Between two links of a robot arm there is a gap through which a spanner tightens the coupling. Design the ring that covers it. It stays with the output flange, carries a stretched rubber seal on its outside, and moves aside for the spanner.

From the fixed link's end face (z = 0):
- The flange is Ø109.8 and ends at z = 1.5. It has a groove 0.4 deep from z = −0.1 to 0.7.
- The spanner needs z = 1.5 to 6.5 free.
- The turning housing starts at z = 8, with a recess Ø113 down to z = 16. A gear of Ø110 stands in it from z = 12.5.

The flange is aluminium; 0 to 45 °C, some coolant mist. We build 9,000 of these joints a year.

The length follows from the spanner. Pushed to the recess's floor at z = 16, the ring may reach back only to 6.5, so it is 9.5 long. In place it then laps 1.5 into the housing, with 0.5 of air round its Ø112.

A bore of 110.4 passes over the gear. At the flange end a land of 109.8 sits on the flange, and a rib 0.4 deep and 0.6 high snaps into the groove. A slit 0.5 wide lets the ring open for that; the rubber seal then keeps it shut.

I turn it from phenolic laminate, which expands about as aluminium does. A nylon ring would grow some 0.2 mm more than the flange over 30 °C and sit loose. The wall is only 0.8 beyond the land, which is enough for a cover that carries nothing but the rubber.

The model, in CadQuery:

```python
"""Large sliding ring. Slit, it needs no press fit: it snaps into the flange's groove, and the band keeps it shut. With the band off, tweezers spread the slit and it slides back.
The origin lies on the joint's axis, inside the turning housing: the fixed link's end face, z = 0 in the brief, is at z = -72.5 here. +z points into the housing in both."""

import cadquery as cq

r = 58.5  # barrel
front = -64.5  # housing's front
port, floor = 68, 63  # side port's end, its floor
face, flange_r, slide_r = -77.5, 55, 56  # output flange, and the ring that slides over its screws
gear_r = 55  # strain wave gear, size 25
FLANGE_PLAY = 0.2
SLIDE_LAP = 1.5
SLIDE_LAND, SLIDE_SLIT = 1.5, 0.5  # its land on the flange, and the slit that lets it open
CATCH = 0.4
CATCH_H = 0.6
CHAMFER = 0.3

lip = port - floor


def sliding_ring_profile():
    """A rib with a lead-in, a land on the flange, and a bore that passes over the gear. The laminate grows with heat as aluminium does."""
    land, start, end = flange_r - FLANGE_PLAY / 2, face + lip, front + SLIDE_LAP
    bore = max(land, gear_r + 0.2)
    return [
        (land - CATCH, start + CHAMFER),
        (land - CATCH + CHAMFER, start),
        (slide_r, start),
        (slide_r, end - CHAMFER),
        (slide_r - CHAMFER, end),
        (bore, end),
        (bore, start + SLIDE_LAND + 1),
        (land, start + SLIDE_LAND),
        (land, start + CATCH_H),
        (land - CATCH, start + CATCH_H),
    ]


ring = (
    cq.Workplane("XZ")
    .polyline(sliding_ring_profile())
    .close()
    .revolve(360, (0, 0, 0), (0, 1, 0))
)
slit = cq.Workplane("XY", origin=(-r / 2, 0, face)).box(
    r, SLIDE_SLIT, -face, centered=(True, True, False)
)

result = ring.cut(slit)
```
